Six brake-release buttons and their enabling button on the outside of a robot's base must be easy to press with a fingertip but safe from a shoe, a tool or a swinging plug. Measured from the midpoint between two M5 threads 56 mm apart in the panel, the buttons lie in a row 16 mm higher, one at −40 mm and six from −22 to +43 mm at 13 mm pitch; each has a rubber boot 11 mm across and 3 mm high, and an indicator lamp 4 mm across at (55, 5) must stay visible. The place is wet and dirty at times, and 300 guards are needed a year.

A frame round the row, higher than the boots, keeps flat objects off and leaves the buttons open. I make it from 6 mm sheet, so the boots lie 3 mm below its face. One slot, 15 mm wide, runs round the six release buttons and leaves 2 mm beside each boot; single holes would trap more dirt and crowd the 13 mm pitch. The enabling button has a round 15 mm hole of its own, and a 3 mm web parts it from the slot. In a slot round all seven, an end less than 15 mm thick and 18 mm wide would press the enabling button and the release button beside it together, which can let an arm drop. The web stands 3 mm higher than the boots, so such an end lands on it and can't press both.

The rim round the slot is 4.5 mm wide. Its rounded right end stays about 2 mm clear of the lamp. Below the slot the plate runs down into a foot, 74 mm wide, with two 5.5 mm holes for the M5 screws, so no screw stands between the buttons.

Everything is one flat outline, so laser cutting makes it in a single step without a tool. Aluminium 5052 resists the wet, and anodising gives it a hard black face.

The part in build123d (millimetres):

```python
"""Button guard. The origin lies 1 mm below the midpoint between the two screw holes, on the face that meets the panel."""

from build123d import *

CLEAR = {3: 3.4, 4: 4.5, 5: 5.5, 6: 6.6, 8: 9, 10: 11, 12: 13.5, 16: 17.5, 20: 22, 24: 26}


def outline(points, radius=0, at=Location()):
    with BuildSketch(Plane(at), mode=Mode.PRIVATE) as sketch:
        Polygon(*points, align=None)
        if radius:
            fillet(sketch.vertices(), radius)
    shape = sketch.sketch.face()
    return shape if shape.normal_at().dot(Plane(at).z_dir) > 0 else -shape


def box(x0, x1, y0, y1):
    return [(x0, y0), (x1, y0), (x1, y1), (x0, y1)]


def cut(at, *features):
    add([solid for feature in features for solid in feature.room(at).solids()], mode=Mode.SUBTRACT)


def machine(sides):
    """Cuts the features of each face: {name: (face, features)}."""
    for at, features in sides.values():
        cut(at, *features)


BUTTON_Y = 17
ENABLE = (-40, BUTTON_Y)
BUTTONS = [(13 * k - 22, BUTTON_Y) for k in range(6)]
GUARD_T, GUARD_SLOT, GUARD_W, GUARD_SCREWS = 6, 15, 24, [(-28, 1), (28, 1)]  # the release buttons lie sunk in its slot, the enabling button in a hole as wide


def guard_blank():
    (x0, y0), (x1, _) = GUARD_SCREWS
    with BuildSketch() as blank:
        add(outline(box(x0 - 9, x1 + 9, y0 - 8, BUTTON_Y), 6))
        with Locations(((ENABLE[0] + BUTTONS[-1][0]) / 2, BUTTON_Y)):
            SlotCenterToCenter(BUTTONS[-1][0] - ENABLE[0], GUARD_W)
        with Locations(((BUTTONS[0][0] + BUTTONS[-1][0]) / 2, BUTTON_Y)):
            SlotCenterToCenter(BUTTONS[-1][0] - BUTTONS[0][0], GUARD_SLOT, mode=Mode.SUBTRACT)
        with Locations(ENABLE):  # the web beside it keeps one tool from pressing it together with a release button
            Circle(GUARD_SLOT / 2, mode=Mode.SUBTRACT)
        with Locations(GUARD_SCREWS):
            Circle(CLEAR[5] / 2, mode=Mode.SUBTRACT)
    return blank.sketch


blank = guard_blank()
thick = GUARD_T
sides = {}

with BuildPart() as piece:
    extrude(blank, thick)
    machine(sides)

result = piece.part
```
